An inductive switch on a robot's carriage must trip when the carriage overruns its travel. Design the target that it sees, one for each end of the beam; 600 are needed a year.

- The switch is 8 mm in diameter, senses steel up to 3 mm away, and its face travels 8 mm above the flat top of a steel beam.
- It must trip 2 mm past the end of travel, and stay tripped until the carriage has crushed its buffers, up to 116 mm past the end.
- A rail seat stands 17.5 mm to one side of the switch's track. On the other side a belt runs 22 mm above the beam.
- The beam's wall is 5 mm thick and can be tapped. At one end of the beam a 22 mm hole, the way in for a mounting screw, lies on the track 63 mm past the end of travel.
- Oily, warm air; no load.

The beam itself is steel, but 8 mm away it is out of the switch's range. A strip 6 mm thick brings steel to 2 mm from the switch, inside its 3 mm range.

The strip is 10 mm wide, slightly more than the switch, and 120 mm long. Starting 2 mm past the end of travel it reaches to 122 mm, beyond the 116 mm where the carriage comes to rest.

Screw heads on the strip would stand 2.2 mm proud and strike the switch. Two ears therefore carry the M4 screws 10 mm to the side of the track, away from the rail seat and low under the belt. The ears are 90 mm apart, so the strip bridges the hole in the beam and both screws find full metal. The outline is laser-cut from S235 and the holes are drilled. Zinc plating protects it and is too thin to shift the switching point noticeably.

The model, in FreeCAD:

```python
"""Limit cam."""

import FreeCAD as App
import Part
from FreeCAD import Vector


def pair(pitch, centre=0):
    return centre - pitch / 2, centre + pitch / 2


CLEARANCE = {3: 3.4, 4: 4.5, 5: 5.5, 6: 6.6, 8: 9, 10: 11, 12: 13.5, 16: 17.5}
CAM_W, CAM_T, CAM_EAR, CAMS = 10, 6, 10, {"Limit cam": (120, pair(90))}  # length, screws


def oblong(u, v, radius, amount):
    box = Part.makeBox(u[1] - u[0], v[1] - v[0], amount, Vector(u[0], v[0], 0))
    upright = [e for e in box.Edges if e.BoundBox.ZLength > amount / 2]
    return box.makeFillet(radius, upright)


def switch_cam(length, ears):
    """High enough that its sensor doesn't see the steel beam under it; the screws stand beside the track."""
    cam = oblong(pair(length), pair(CAM_W), 2, CAM_T)
    cam = cam.multiFuse([oblong(pair(18, x), (0, CAM_EAR + 8), 4, CAM_T) for x in ears]).removeSplitter()
    for x in ears:
        cam = cam.cut(Part.makeCylinder(CLEARANCE[4] / 2, CAM_T, Vector(x, CAM_EAR, 0)))
    return cam


result = switch_cam(*CAMS["Limit cam"])
Part.show(result)
```
